Design the lid over the battery of a prosthetic forearm, which a helper opens without tools. From the elbow axis, x runs to the wrist, y across and z up.

- **Outer surface to continue:** 82 mm wide with its top at z = 41 at x = 70; 84 and 53 at x = 108; 76 and 47 at x = 150.
- **Adjoining edges:** lower shell at z = −0.1; elbow cover at x = 51.9; upper shell on a line from x 98.3, z 0 to x 156.4, z 70.
- **Steel side plates:** outer faces at y = ±30, 2 mm thick, with 3.9 mm holes at x = 72 and 90, z = 6.
- **Pack:** 130 g, rear face at x = 94, top at z = 32.5. It must not slide rearward off its plug.
- **Bent elbow:** keep out of a cone rising forward at 45° from the elbow axis, radius 37.5 mm at 28 mm along, 44 mm at 178 mm.

One a year.

The lid is a patch of a curved surface with a hollow cut into it, and only one is made, so it is printed in PA12 with a 2 mm wall. The hollow for the bent elbow has its own 2 mm wall, which closes the lid there. A gap of 0.2 mm at the seams, and about 0.3 mm along the upper shell, lets it drop in.

Four round nubs, 3.7 mm wide and 1.3 mm high, snap into the holes of the side plates. They are ramped below, so that the sides spring apart as the lid is pressed down, and square above, so that it stays on. A notch 10 mm long and 2.4 mm high in one lower edge takes a thumbnail to spring it off again.

Inside, a 3 mm rib stands 0.2 mm behind the pack and overlaps its top 10 mm. With the lid on, the pack cannot leave its plug.

The model, in CadQuery:

```python
"""Battery lid."""

import math
import cadquery as cq

FOREARM_L = 245
ELBOW_RANGE = (0, 135)


def section(x, y0, y1, z0, z1, n, mid):
    """The outline across X at x: y0 to y1 wide at height mid, z0 to z1 high. n (above, below): 2 an ellipse, 3 full, 6 nearly square."""
    y, half, edges = (y0 + y1) / 2, (y1 - y0) / 2, []
    for high, power in zip((z1 - mid, z0 - mid), n):
        turns = [k * math.pi / 400 for k in range(401)]
        rise = [abs(math.sin(t)) ** (2 / power) if 0 < k < 400 else 0 for k, t in enumerate(turns)]
        fine = [cq.Vector(x, y + half * math.copysign(abs(math.cos(t)) ** (2 / power), math.cos(t)), mid + high * r) for t, r in zip(turns, rise)]
        run = [0]
        for a, b in zip(fine, fine[1:]):
            run.append(run[-1] + (b - a).Length)
        points = [fine[0]]
        for k in range(1, 12):
            s = run[-1] * k / 12
            i = sum(v <= s for v in run) - 1
            points.append(fine[i] + (fine[i + 1] - fine[i]) * ((s - run[i]) / (run[i + 1] - run[i])))
        points.append(fine[-1])
        ways = [cq.Vector(0, 0, way * high).normalized() * (run[-1] / 12) for way in (1, -1)]
        edges.append(cq.Edge.makeSpline(points, tangents=ways, parameters=list(range(13)), scale=False))
    return cq.Wire.assembleEdges(edges)


def even(rows, count=18):
    """Rows at even steps, on curves that pass through the given ones and never overshoot them."""
    flat = [(*r[:5], *r[5], r[6]) for r in rows]
    steps = [math.hypot(b[0] - a[0], max(abs(v - u) for u, v in zip(a[1:5], b[1:5]))) for a, b in zip(flat, flat[1:])]
    rates = [[(v - u) / h for u, v in zip(a, b)] for a, b, h in zip(flat, flat[1:], steps)]
    slopes = [rates[0], *([2 * p * q / (p + q) if p * q > 0 else 0 for p, q in zip(a, b)] for a, b in zip(rates, rates[1:])), rates[-1]]
    out = []
    for i in range(count):
        s, k = i * sum(steps) / (count - 1), 0
        while k < len(steps) - 1 and s > steps[k]:
            s, k = s - steps[k], k + 1
        t, h = s / steps[k], steps[k]
        r = [(1 + 2 * t) * (1 - t) ** 2 * a + t * (1 - t) ** 2 * h * p + t * t * (3 - 2 * t) * b + t * t * (t - 1) * h * q for a, b, p, q in zip(flat[k], flat[k + 1], slopes[k], slopes[k + 1])]
        out.append((*r[:5], (r[5], r[6]), r[7]))
    return out


def body(rows, wall=0.0):
    """A smooth solid along X through rows (x, y0, y1, z0, z1, n, mid); with wall, the room inside it, open at both ends."""
    if wall:
        near = [(rows[max(k - 1, 0)], rows[min(k + 1, len(rows) - 1)]) for k in range(len(rows))]
        past = [-1] + [0] * (len(rows) - 2) + [1]
        rows = [(r[0] + e, *(r[i] + wall * math.hypot(1, (b[i] - a[i]) / (b[0] - a[0])) * (1 if i % 2 else -1) for i in range(1, 5)), *r[5:]) for r, (a, b), e in zip(rows, near, past)]
    return cq.Workplane(obj=cq.Solid.makeLoft([section(*r) for r in even(rows)]))


COLLAR_END = 28.6
EAR_IN = 30.5
EAR_R = 17
DRUM_HALF = 28
FOREARM = ((-2, -35, 35, -26.9, 18, (3, 4.5), 0), (35, -38, 38, -27.5, 24, (3, 4), 1), (70, -41, 41, -25, 41, (3, 3.4), 3), (108, -42, 42, -23, 53, (3, 3), 6),
           (150, -38, 38, -23, 47, (2.7, 2.7), 5), (200, -33, 33, -27, 36, (2.2, 2.3), 2), (FOREARM_L, -30.5, 30.5, -30.5, 30.5, (2, 2), 1))
SHELL_T, SEAM = 2, 0.1
SCOOP_R, COVER_X = (37.5, 44), 98  # the hollow for the bent elbow; where the lid's front seam meets the lower shell
CROOK = ELBOW_RANGE[1] - 90  # tilt of the upper arm at full bend
FRAME_PLATE_T = 2
LID_X, LID_NUBS, NUB_D, NUB_H, LID_NOTCH = 52, ((72, 6), (90, 6)), 3.9, 1.3, (10, 2.5)  # the battery lid snaps into holes of the frame plates
LID_SEAT = DRUM_HALF + FRAME_PLATE_T + 0.1
BATTERY, BATTERY_X, TRAY_Z, TRAY_T = (70, 44, 19), 129, 12, 1.5
BATTERY_TOP = TRAY_Z + TRAY_T + BATTERY[2]


def scoop(grown):
    cone = cq.Solid.makeCone(SCOOP_R[0] + grown, SCOOP_R[1] + grown, 150, cq.Vector(0, 0, COLLAR_END - 0.3 - grown))
    return cq.Workplane(obj=cone).rotate((0, 0, 0), (0, 1, 0), CROOK)


# What the elbow cover and the battery lid together take of the forearm, from the lid's rear seam on
cover_zone = (
    cq.Workplane("XZ")
    .polyline([(-40, SEAM), (COVER_X, SEAM), (COVER_X + 58, 70), (-40, 70)])
    .close()
    .extrude(60, both=True)
    .union(scoop(SHELL_T + 0.1))
    .intersect(cq.Workplane("YZ", origin=(LID_X + SEAM, 0, 0)).rect(300, 400).extrude(200))
)

# room for the yoke's ears and their caps
ears = (
    cq.Workplane("XZ", origin=(0, -EAR_IN + 0.5, 0))
    .transformed(rotate=(0, 0, 45))
    .center(30, 40 - EAR_R - 1.5)
    .rect(60, 80)
    .extrude(20)
    .mirror("XZ", union=True)
)

# the room inside, less its walls and bosses
bosses = (
    cq.Workplane("XZ", origin=(0, -LID_SEAT, 0))
    .pushPoints(LID_NUBS)
    .circle(7 / 2)
    .extrude(16)
    .mirror("XZ", union=True)
)
room = body(FOREARM, SHELL_T).cut(scoop(SHELL_T)).cut(bosses)

lid = body(FOREARM).intersect(cover_zone).cut(ears).cut(scoop(0)).cut(room)

# rib that keeps the pack on its socket
rib = (
    cq.Workplane("XY", origin=(BATTERY_X - BATTERY[0] / 2 - 0.2 - 3, 0, BATTERY_TOP - 10))
    .box(3, 20, 16, centered=(False, True, False))
    .cut(scoop(SHELL_T / 2))
)
lid = lid.union(rib)

# ramped below, square above
nub = (
    cq.Workplane("XZ")
    .circle(NUB_D / 2 - 0.1)
    .extrude(-NUB_H)
    .intersect(
        cq.Workplane("YZ")
        .polyline([(0, -NUB_D / 2), (NUB_H, 2 * NUB_H - NUB_D / 2), (NUB_H, NUB_D), (0, NUB_D)])
        .close()
        .extrude(NUB_D, both=True)
    )
)
for x, z in LID_NUBS:
    placed = nub.translate((x, -LID_SEAT, z))
    lid = lid.union(placed).union(placed.mirror("XZ"))

# for a thumbnail
notch = (
    cq.Workplane("XY", origin=(sum(x for x, _ in LID_NUBS) / 2, -40, 0))
    .box(LID_NOTCH[0], 10, LID_NOTCH[1], centered=(True, True, False))
)
result = lid.cut(notch)
```
